This plate joins a small servo motor to the top of the tubular column that carries it over a fermenter.

- Column's top: 32 mm outside, 25 mm bore, with a centring spigot of 28.9 mm, 3 mm high. The joint is permanent.
- Motor: 40 mm square, 0.45 kg, with a centring rim of 30 mm, 2.5 mm high.
- Motor's threads: four M3, 7 mm deep, on a 46 mm circle at the corners. They open downwards, so their screws come from the column's side.
- The motor is fitted with a 19 mm coupling hub already on its shaft, and the hub passes through the plate.
- Motor and column must share one axis.
- Torque: 0.2 N m.
- Hands hold the motor just above it when they lift the drive off.
- Cleaned with ethanol.
- Production: 200 a year.

Two centring features meet in this plate, one from each side, and they set its thickness. A 29 mm recess, 3.2 mm deep, takes the column's spigot; a 30.04 mm recess, 3 mm deep, takes the motor's rim. With 2.8 mm of metal between them, the plate is 9 mm thick. The 25 mm hole lets the hub through.

I mill it from 304 and weld it to the column. The motor's recess and the face round it, on which the motor sits, are finished after welding in one clamping, so that heat can't shift or tilt the axis.

Four 3.4 mm holes have counterbores of 6 × 3.2 mm, which sink the M3 heads. M3 × 12 screws then reach 6.2 mm into the motor's 7 mm threads. The torque loads each with only 200 / (4 × 23) = 2.2 N.

The plate is 46 mm square. At the motor's own 40 mm, just 0.7 mm would be left beside the counterbores. Corners of 11 mm radius and edges broken by 0.3 mm suit the hand.

CAD program (build123d, mm):

```python
"""Motor flange."""

from build123d import *

UP = (Align.CENTER, Align.CENTER, Align.MIN)
CUT = Mode.SUBTRACT
EDGE_BREAK = 0.3
CLEAR = {3: 3.4, 4: 4.5, 5: 5.5, 6: 6.6}  # clearance holes for metric screws, by size
COLUMN_BORE = 25
COLUMN_SPIGOT_D, COLUMN_SPIGOT_H = 29, 3
MOUNT_W, MOUNT_T, MOUNT_CORNER, MOUNT_SINK_D, MOUNT_SINK = 46, 9, 11, 6, 3.2
MOTOR_BOLTS = 46
MOTOR_PILOT = 30


def rod(d, z0, z1, mode=Mode.ADD):
    with Locations((0, 0, z0)):
        Cylinder(d / 2, z1 - z0, align=UP, mode=mode)


def bore(d, z0, z1):
    rod(d, z0, z1, CUT)


with BuildPart() as flange:
    with BuildSketch():
        RectangleRounded(MOUNT_W, MOUNT_W, MOUNT_CORNER)
    extrude(amount=MOUNT_T)
    chamfer(flange.edges().filter_by(Plane.XY), EDGE_BREAK)
    bore(COLUMN_BORE, 0, MOUNT_T)
    bore(COLUMN_SPIGOT_D, 0, COLUMN_SPIGOT_H + 0.2)
    bore(MOTOR_PILOT + 0.04, MOUNT_T - 3, MOUNT_T)
    with PolarLocations(MOTOR_BOLTS / 2, 4, 45):
        bore(CLEAR[3], 0, MOUNT_T)
        bore(MOUNT_SINK_D, 0, MOUNT_SINK)

result = flange.part
```
